- The plate under the seat cushion of a one-person aircraft; 100 a year.
- Datum: the frame's centreline (x = 0) and a cross line y = 0, with y aft.
- It lies on four lengthwise tubes, 25 mm wide, at x = ±75 and ±225. A cross tube of the same height covers y = -212.5 to -187.5.
- Fixing points: M8 threaded inserts in the outer tubes at x = ±225, y = -160 and 90. Their heads are 16 mm across and stand 1.5 mm proud.
- The cushion, 410 mm wide, is bonded on from y = -210 to 128.
- Room: the cockpit floor ends at y = -213.5, the seat back starts at about y = 165, and posts stand at x = ±287.
- Worst load: a 95 kg pilot in a hard landing, 5.2 kN spread by the cushion.

The tubes carry the pilot; the pan only bridges the 125 mm gaps between them. Spread over the cushion, 5.2 kN is 0.038 MPa. Over four equal supports the moment is 0.1 × 0.038 × 125² = 59 N mm per millimetre. In 1.5 mm sheet that gives 157 MPa, under the 190 or so at which 5052-H32 yields. Sheet of 1.2 mm would see 246 MPa and stay bent.

The thickness also equals the height of the inserts' heads. Holes of 17 mm let the heads through, and a large washer then bears on head and pan together.

The plate is 490 × 370 mm with 20 mm corners. It reaches from the front cross tube, which supports its front edge, to y = 158, short of the seat back. It has no bends: one laser cut, then paint.

The part in build123d (millimetres):

```python
"""Seat pan."""

from math import copysign, radians
from build123d import *

SIDES = (1, -1)
SEAT_RAIL_X = 225
SHEET = 1.2
PAN_SHEET = 1.5
HEAVY_SHEET = 3
BEND_K = 0.43
SHEET_CORNER_R = 5
BEND_R = {SHEET: 2.5, HEAVY_SHEET: 5}
PAN, PAN_Y, SEAT_SCREW_Y = (490, 370), -27, (-160, 90)  # seat: 4 x M8
RIVET_NUTS = {5: (7, 10, 1, 5.5), 8: (11, 16, 1.5, 8)}  # hole, head, head height, thread length


def outline(corners, mirrored=False):
    """A face through corners (u, v, radius); mirrored adds their images across u = 0."""
    corners = [(*c, 0)[:3] for c in corners]
    corners += [(-u, v, r) for u, v, r in corners[::-1] if u and mirrored]
    if sum(a[0] * b[1] - a[1] * b[0] for a, b in zip(corners, corners[1:] + corners[:1])) < 0:
        corners.reverse()
    with BuildSketch(mode=Mode.PRIVATE) as shape:
        Polygon(*(c[:2] for c in corners), align=None)
        for u, v, r in corners:
            if r:
                fillet(shape.vertices().sort_by_distance((u, v, 0))[0], r)
    return shape.face()


def allowance(thick, angle):
    return radians(abs(angle)) * (BEND_R[thick] + BEND_K * thick)


def folded(blank, thick, bends=()):
    with BuildPart() as sheet:
        extrude(blank, thick, dir=(0, 0, 1))
        for y, angle in sorted(bends, key=lambda bend: -abs(bend[0])):
            way = copysign(1, y)
            near, far = (y + side * way * allowance(thick, angle) / 2 for side in (-1, 1))
            axis = Axis((0, near, thick + BEND_R[thick] if angle > 0 else -BEND_R[thick]), (way * copysign(1, angle), 0, 0))
            flap = sheet.part.solid().split(Plane((0, far, 0), z_dir=(0, way, 0))).translate((0, near - far, 0)).rotate(axis, abs(angle))
            split(bisect_by=Plane((0, near, 0), z_dir=(0, -way, 0)))
            add([Solid.revolve(sheet.faces().sort_by(Axis((0, 0, 0), (0, way, 0)))[-1], abs(angle), axis), flap])
    return sheet.part


def blank(edge, rounds=(), openings=()):
    """A face with round holes (diameter, points) and other openings."""
    with BuildSketch(mode=Mode.PRIVATE) as flat:
        add(edge)
        for d, points in rounds:
            with Locations(*points):
                Circle(d / 2, mode=Mode.SUBTRACT)
        for opening in openings:
            add(opening, mode=Mode.SUBTRACT)
    return flat.face()


def oblong(x0, x1, y0, y1, radius=SHEET_CORNER_R):
    return outline([(x0, y0, radius), (x1, y0, radius), (x1, y1, radius), (x0, y1, radius)])


def window(at, width, length, radius=SHEET_CORNER_R):
    return oblong(at[0] - width / 2, at[0] + width / 2, at[1] - length / 2, at[1] + length / 2, radius)


SEAT_SCREWS = [(side * SEAT_RAIL_X, y) for y in SEAT_SCREW_Y for side in SIDES]


def seat_pan_flat():
    return blank(window((0, PAN_Y), *PAN, 20), [(RIVET_NUTS[8][1] + 1, SEAT_SCREWS)]), PAN_SHEET


result = folded(*seat_pan_flat())
```
